- An inner cross wall for a welded box beam. It carries on, inside the beam, a plate that ends against the beam's outside.
- Space inside: 220 mm between webs, 768 mm between flanges. Long welds run in all four inside corners.
- Outside plates to be backed, depending on position: the 10 mm wall of a side beam, or a 20 mm sheave cheek. Side beams and front cheeks meet the beam's web; the four rear cheeks stand mainly on its top flange, which is welded to the cross walls under them. Two places in each vehicle have neither.
- Worst load: the 10 mm wall arrives at up to 82 MPa when the laden vehicle brakes hard.
- One size should serve every position.
- 720 a year.

The plate must take over a neighbour's force through the beam's web or top flange, so thickness and alignment count for more than outline. I use 15 mm S355. The 10 mm wall can then stand fully in front of it with 5 mm to spare for scatter in setting up. The stress falls from 82 to 82 × 10 / 15 = 55 MPa. A 20 mm cheek centred on it overhangs by only 2.5 mm a side.

At 720 a year one common part is worth having, so it has no holes or handed features: a laser-cut rectangle of 220 × 768 mm that can go in either way round. Its corners are rounded to 25 mm, which lets the beam's long corner welds pass without a notch.

The model, in CadQuery:

```python
"""Cross beam diaphragm."""

import cadquery as cq

LEG_TOP = 9300
FRAME_Z = 8500

CROSS_W = 240
CROSS_FLANGE = 16
CROSS_WEB = 10
DIAPHRAGM_T = 15


result = (
    cq.Workplane("XY")
    .box(CROSS_W - 2 * CROSS_WEB, LEG_TOP - FRAME_Z - 2 * CROSS_FLANGE, DIAPHRAGM_T)
    .edges("|Z")
    .fillet(25)
)
```
